A locking C-clamp presses work between two jaws; this one stays still in the upper handle.

Datum: the other jaw's pivot, x rearward, y up.
- The handle offers two cheeks 6.2 mm apart, a 6.5 mm rivet at (-19.3, 9.5), and a back at y = 18.5 that is open ahead of x = -4. The joint must not rock.
- The other jaw turns at (0, 0) and needs a 10 mm radius clear around it between the cheeks.
- A pad rocks 26° each way about (-106.2, 7.4) on a 6.5 mm rivet. Its foot's inner face is 10.5 mm from the rivet's centre and its ears are 6.4 mm apart. The load must enter through the foot, not the rivet.
- Pad load: 2 kN upward.
- A lip on the work stands 30 mm above the pad's face, 20 to 60 mm behind the pad's centre.
- Dropped often, used in the damp. 100,000 a year; presses up to 250 t, no forge.

The lip forces the jaw to arch, and the arch turns 2 kN into bending. A flat C of 6 mm 42CrMo4 plate, hardened to 45 HRC, carries it. Where the jaw leaves the handle it is about 24 mm wide: 2 kN × 86 mm / 576 mm³ = 300 MPa, even with no help from the heel.

Blanking suits the press, at about 1.3 MN. It asks for one thickness and rounded corners. The two holes are drilled.

A plain tongue fills the space between the cheeks and is copper-brazed on both faces, with the rivet through it. A heel behind the tongue lies on the handle's back and resists the same turning moment.

The tip is an arc of 10.4 mm radius about the pad's rivet, with a flat on each side. The foot slides on the arc and stops on the flats. The pad's hole is 7.3 mm: the 0.1 mm gap at the foot closes before the rivet's 0.4 mm of radial play is used up.

CAD program (CadQuery, mm):

```python
"""Fixed jaw."""

from math import cos, radians, sin, tan
import cadquery as cq

JAW_T = 6
HOLE_PLAY = 0.2
PIVOT_D = 6.5
PIVOT_HOLE = PIVOT_D + HOLE_PLAY
JAW_PIVOT = (0, 0)
JAW_RIVET = (-19.3, 9.5)
PAD_REACH = 106.5
FIXED_PAD_AT = 176
TIP_HOLE = 7.3  # oversize, so that the load passes from foot to tip and not through the rivet
TIP = [(-11.5, -7.4, 2), (1.6, -11.35, 10.4), (10.7, -5.4, 2)]
FIXED_TONGUE = [(-28.5, 1.5, 3), (-12, 1.5, 4), (-8, 18.7, 4)]  # brazed between the cheeks
FIXED_ARM = [(-99.8, 19, 30), (-98.5, 38.5, 13), (-43, 43.3, 11), (-31.8, 18, 30), *FIXED_TONGUE,
             (12, 18.3, 1), (7, 24.7, 5), (-7, 32.5, 35), (-35.5, 67.3, 20), (-111.7, 53.5, 20)]


def placed(corners, at, turn):
    """Points turned about their origin and moved to a place."""
    c, s = cos(radians(turn)), sin(radians(turn))
    return [(at[0] + x * c - y * s, at[1] + x * s + y * c, *r) for x, y, *r in corners]


FIXED_PAD = placed([(PAD_REACH, 0)], JAW_PIVOT, FIXED_PAD_AT)[0]
FIXED_JAW = placed(TIP, FIXED_PAD, 0) + FIXED_ARM


def outline(corners):
    """Closed polygon of (x, y, corner radius)."""
    points = [cq.Vector(x, y) for x, y, _ in corners]
    wp = cq.Workplane("XY")
    for i, (_, _, r) in enumerate(corners):
        p = points[i]
        back = (points[i - 1] - p).normalized()
        ahead = (points[(i + 1) % len(points)] - p).normalized()
        half = back.getAngle(ahead) / 2
        start = p + back * (r / tan(half))
        middle = p + (back + ahead).normalized() * (r / sin(half) - r)
        end = p + ahead * (r / tan(half))
        wp = wp.lineTo(start.x, start.y) if i else wp.moveTo(start.x, start.y)
        wp = wp.threePointArc((middle.x, middle.y), (end.x, end.y))
    return wp.close()


result = (
    outline(FIXED_JAW)
    .extrude(JAW_T / 2, both=True)
    .faces(">Z")
    .workplane(origin=(0, 0, 0))
    .pushPoints([JAW_RIVET])
    .hole(PIVOT_HOLE)
    .pushPoints([FIXED_PAD])
    .hole(TIP_HOLE)
)
```
